Both eyes of an android tilt on one horizontal pin, and so do all four lids. Please design that pin; 20 a year.

Measured from the middle of the face, it is glued into a nylon post that reaches from x = -3 to 3, with a bore of 3.02 mm. On either side run three brass bushes with bores of 3.03 mm: eye carrier, lower lid and upper lid. Together they fill x = 3.1 to 17.7 and must not wander off, yet the lids must come off for service. The eyeballs sit on the same axis and begin at x = 20, and the head's side plates at x = 24.6.

The bushes rock up to 45°, at 400°/s, with next to no grease. Each lid's link pulls 11.1 mm from the middle: 15 N in normal use, 46 N if its servo stalls. It is dry inside the head.

The bores ask for a 3 mm pin, so the question is whether 3 mm is strong enough. If both lids on one side stall together, 2 × 46 N acts 8.1 mm outside the post: 0.75 N m on 2.65 mm³, or 281 MPa. In normal use it is about 90. Bright C45 bears both; aluminium of this size would not be safe.

I use ground bar, which already has the diameter and the finish that the bushes need. Only the ends are turned. A groove 2.3 mm across and 0.65 wide begins at x = 17.75 on each side and takes a standard retaining clip, just outside the last bush. Clips come off with pliers, so once the eyes are out, the lids can be changed while the pin stays glued.

It is 38.6 mm long, which leaves metal beyond the grooves and 0.7 mm to the eyeballs, so it must not grow. The side plates are over 5 mm away. Chamfers of 0.3 mm help the bushes on. It is blackened.

The part in CadQuery (millimetres):

```python
"""Eye pin, drawn along z: z here is the brief's x, from the middle of the face."""

import cadquery as cq

PIN_D = 3
CLIP_X = 17.8
PIN_END = [(PIN_D, CLIP_X - 0.05), (2.3, CLIP_X - 0.05), (2.3, CLIP_X + 0.6), (PIN_D, CLIP_X + 0.6), (PIN_D, 19), (2.4, 19.3), (0, 19.3)]  # with the groove for a DIN 6799 clip
profile = PIN_END + [(d, -z) for d, z in PIN_END[::-1]]

result = (
    cq.Workplane("XZ")
    .polyline([(d / 2, z) for d, z in profile])
    .close()
    .revolve(360, (0, 0), (0, 1))
)
```
